Background: an inversion table's bed hangs from a cross tube that lies square behind its spine. A pair of these parts joins the two, one on each side of the spine.

Datum: the cross tube's axis.
- Cross tube: 36 mm diameter, touching the spine's back.
- Spine: 40 mm square tube, its back face 18 mm in front of the datum and its front face 58 mm in front. The padded board's supports lie on the front face, so that face must stay free.
- Load: a hanging user pulls along the spine with 1,335 N, while the bed's pivots lie 189 mm in front of the datum. That adds 252 Nm of twist about the cross tube. The pair shares both.
- The joint is permanent and must survive overloads of several times the user.
- Yearly need: 20,000.

The twist is the hard part: 126 Nm for each gusset. The cross tube therefore runs right through the plate and is welded all round, so the weld has no ends where a tear could start. At 18 mm radius the twist makes 7.0 kN, spread over 113 mm of weld: 62 N/mm, or about 21 MPa in a 3 mm throat.

The plate is 4 mm S235, pierced and blanked flat in one stroke. The hole is 36.25 mm, so the tube slides in before welding.

It lies on the spine's side over a length of 110 mm and stops 12 mm short of the front face, which leaves a ledge for the weld and keeps the front free. Toward the back it tapers around the tube, with 9 mm of metal left behind the hole. Corners are rounded to 5 mm. Powder coating follows welding.

The part in CadQuery (millimetres):

```python
"""Gusset. Lies on the side of the spine (SLEEVE below); the cross tube runs through it and is welded all round."""

import cadquery as cq

SLIP = 0.25  # a hole is so much wider than the tube or bar that goes through it
HEAVY_T = 4
CROSS_D = 36
SLEEVE = 40
GUSSET_L, GUSSET_RIM = 110, 9

side, top, bottom = CROSS_D / 2 + 8, CROSS_D / 2 + SLEEVE - 12, -CROSS_D / 2 - GUSSET_RIM
right = [(CROSS_D / 2, bottom), (GUSSET_L / 2, side), (GUSSET_L / 2, top)]
gusset = (
    cq.Workplane("XY")
    .polyline(right + [(-x, y) for x, y in reversed(right)])
    .close()
    .extrude(HEAVY_T)
    .edges("|Z")
    .fillet(5)
    .faces(">Z")
    .workplane(origin=(0, 0, 0))
    .hole(CROSS_D + SLIP)
)

result = gusset
```
